The pipetting nozzle of this robot is also an electrode that senses liquid. It must hang firmly from the metal pipettor body without touching it. Datum: the body's underside on the nozzle's axis, z up.

- Body: a 16 mm bore, 6.5 deep; M3 threads at (−7.5, −8.5) and (7.5, 8.5).
- Nozzle: a male M10 x 1 thread from below. Its collar, 14 mm in diameter, clamps a contact tag against a face at z −24.
- A seal cap, 13 mm in diameter, is screwed on the nozzle's upper end, from z −13 up. Above it works a spring that grows to 13.1 mm. Both need free room.

Forces along the axis: 25 N up when a tip is seated; 25 N down when it is stripped, plus 18 N from the spring. The nozzle must stay concentric with the plunger above. Laboratory air, and between runs the light of a germicidal UV-C lamp in the hood; 300 needed yearly.

Acetal insulates, holds a thread and turns to close sizes, so the part is one turned sleeve with a flange. Plain acetal chalks and cracks in UV-C, and the head's cover keeps off only part of the lamp's light, so the bar must be a black, UV-stabilised grade, and not a conductive one.

The spigot is 15.95 in the 16 mm bore and 6 high, so it centres the nozzle and the flange meets the body first. The flange is 30 mm across and 4 thick. The M3 screws are 11.3 mm from the axis, and their heads clear the 16 mm skirt below by 0.6 mm.

The skirt reaches down 20 mm under the flange, to the contact tag at z −24. It holds 10.5 mm of M10 thread, which ends 0.5 mm short of the seal cap. From there up the bore is 13.5, free for cap and spring.

That leaves the thinnest wall, 1.2 mm round the spigot. The worst pull, 43 N, crosses 58 mm² where the skirt's wall is 1.25 mm: 0.7 MPa. Thread and skirt are cut from the bar, then the part is held by the skirt for spigot and upper bore.

CAD program (CadQuery, mm):

```python
"""Insulator. Holds the nozzle, which senses the liquid, clear of the body and its screws.

z = 0 is the skirt's lower end, 24 under the body's underside; SEAL_TOP and the names that end in _Z are heights over the bench.
"""

import cadquery as cq

CLEAR = {3: 3.4, 4: 4.5, 5: 5.5, 6: 6.6}
Z_PLATE_Z = 332
STROKE = 20
BODY_Z = 270
INSULATOR_SCREWS = [(-7.5, -8.5), (7.5, 8.5)]
NUT_L = 26
NUT_Z = Z_PLATE_Z - STROKE - NUT_L
PLUNGER_FLANGE = (13, 1)
SPRING_FITTED = 18.5
GLAND_ROOF = 1.3
GLAND_SKIRT = 8.2
INSULATOR_D, INSULATOR_FLANGE, INSULATOR_SKIRT, INSULATOR_SPIGOT, INSULATOR_BORE = 16, (30, 4), (16, 20), 6, 13.5


def turned(profile):
    """Revolves (diameter, z) corners about z."""
    return cq.Workplane("XZ").polyline([(d / 2, z) for d, z in profile]).close().revolve(360, (0, 0), (0, 1))


FLANGE_Z = BODY_Z - INSULATOR_FLANGE[1]
INSULATOR_Z = FLANGE_Z - INSULATOR_SKIRT[1]
SPRING_Z = NUT_Z - PLUNGER_FLANGE[1] - SPRING_FITTED
SEAL_TOP = SPRING_Z - GLAND_ROOF
INSULATOR_THREAD = SEAL_TOP - GLAND_SKIRT - 0.5 - INSULATOR_Z  # it ends short of the seal cap, whose sizes are GLAND_ROOF and GLAND_SKIRT

(flange_d, t), (skirt_d, skirt), d, top = INSULATOR_FLANGE, INSULATOR_SKIRT, INSULATOR_D - 0.05, BODY_Z + INSULATOR_SPIGOT - INSULATOR_Z
insulator = turned([(10, 0), (skirt_d, 0), (skirt_d, skirt), (flange_d, skirt), (flange_d, skirt + t), (d, skirt + t), (d, top - 0.5), (d - 1, top),
                    (INSULATOR_BORE, top), (INSULATOR_BORE, INSULATOR_THREAD), (10, INSULATOR_THREAD)])
screw_holes = cq.Workplane("XY", origin=(0, 0, skirt)).pushPoints(INSULATOR_SCREWS).circle(CLEAR[3] / 2).extrude(t)

result = insulator.cut(screw_holes)
```
